A field machine's sunshade has a hinged wing along each side. Ribs carry the wing's cloth from the hinge to the eave.

- Five of a wing's six ribs lie beside a roof rafter, a 20 mm square tube, and an M6 bolt clamps each pair together as the hinge. The front rib has no bolt, but should be the same piece. The bolt is tightened hard for work and loosened to fold the wing.
- The wing's cloth must lie 3 mm lower than the roof's. The bolt is 11.5 mm below the rafter's top.
- Two rails are welded under the ribs. The outer one ends 1,000 mm from the hinge bolt. One stay, from the machine's overhead frame to the middle of this rail, holds the wing out.
- Ribs are 655 mm apart. Wind at 15 m/s presses with about 140 Pa.
- Cloth is tied round the rib.
- Twelve per machine, 720 a year, so each cut and hole counts.

Wind on one rib is 140 Pa × 0.655 m² = 92 N. Held at the hinge and the eave rail, the rib bends with 92 × 1 / 8 = 11.5 N m. A 20 × 20 × 1.2 tube in S235 has about 510 mm³, so it sees 23 MPa at little weight. It also matches the rafter it is clamped to.

The bolt is tightened hard, and 1.2 mm walls would cave in. So the cross hole is 12 mm, for a welded-in sleeve that takes the clamping force.

The rib's top is 3 mm below the rafter's, so the bolt lies 11.5 − 3 = 8.5 mm under it. The hole therefore sits 1.5 mm above the rib's middle.

The tube is sawn square at 1,012 mm: 1,000 to the eave, and 12 beyond the bolt. One saw length and one hole make every rib, and turned round it serves the other wing.

The part in CadQuery (millimetres):

```python
"""Wing rib, along z from its inner end: the hinge bolt crosses it at z = 12, and its top faces +y."""

import cadquery as cq

SLEEVE = {6: (12, 2.5), 8: (16, 3.5), 10: (18, 3.5)}  # by bolt: the tube that keeps it from crushing a box section
RIB = (20, 20, 1.2)  # tube: width, height, wall
WING = 1000
WING_DROP = 3
RIB_END = 12  # tube beyond a bolt

length = WING + RIB_END
w, h, wall = RIB

bore = (
    cq.Workplane("XY")
    .rect(w - 2 * wall, h - 2 * wall)
    .extrude(length)
    .edges("|Z")
    .fillet(0.5 * wall)
)
sleeve_hole = (
    cq.Workplane("YZ")
    .center(WING_DROP / 2, RIB_END)
    .circle(SLEEVE[6][0] / 2)
    .extrude(w, both=True)
)

result = (
    cq.Workplane("XY")
    .rect(w, h)
    .extrude(length)
    .edges("|Z")
    .fillet(1.5 * wall)
    .cut(bore)
    .cut(sleeve_hole)
)
```
